- The foot of a short lamp post, where it meets the base.
- The post is 15.9 mm across and steps down to a 12 mm tail. The step rests on this part; the tail passes through it and a nut below pulls everything down.
- Beneath lies a 0.9 mm sheet cover on flat iron.
- A 5 mm key pin, 19.1 mm from the post's axis, must be held here. It enters cover and iron and stops the post turning.
- Loads: 13 N m of bending, at which the lamp tips, and up to 7 N m of twist.
- The post is earthed through this joint.
- Visible, dry rooms, 2,000 a year.

Bending is what sizes this part. If the post's own step stood on the thin cover, 13 N m would press its edge with 13 / 0.0079 = 1,600 N. A disc 51 mm across brings that down to 13 / 0.0255 = 510 N.

It is mild steel S235, laser cut from 2.66 mm sheet, tumbled, and brazed to the post. The 12.1 mm bore leaves 0.1 mm on diameter for the braze round the tail.

The key pin is clinched flush into a 5 mm hole. At 7 N m it carries 7 / 0.0191 = 370 N, which is 370 / (5 × 2.66) = 28 MPa on the hole's wall. Nearly 4 mm of metal remains outside it.

The top is powder coated black. The underside stays bare, so that the nut's pull makes the earth contact.

The model, in FreeCAD:

```python
"""Collar. The post's foot. The key pin is clinched in flush, then the stem is brazed in; its underside is left bare."""

import FreeCAD as App
import Part
from FreeCAD import Vector

POST_THREAD = 12
PIN_D = 5
SEAT_PLAY = 0.1
COLLAR_D, COLLAR_T = 51, 2.66
KEY_AT = (14, -13)


def make_ring(outside, bore, length):
    return Part.makeCylinder(outside / 2, length).cut(Part.makeCylinder(bore / 2, length))


collar = make_ring(COLLAR_D, POST_THREAD + SEAT_PLAY, COLLAR_T).cut(
    Part.makeCylinder(PIN_D / 2, COLLAR_T, Vector(*KEY_AT, 0))
)

result = collar
Part.show(result)
```
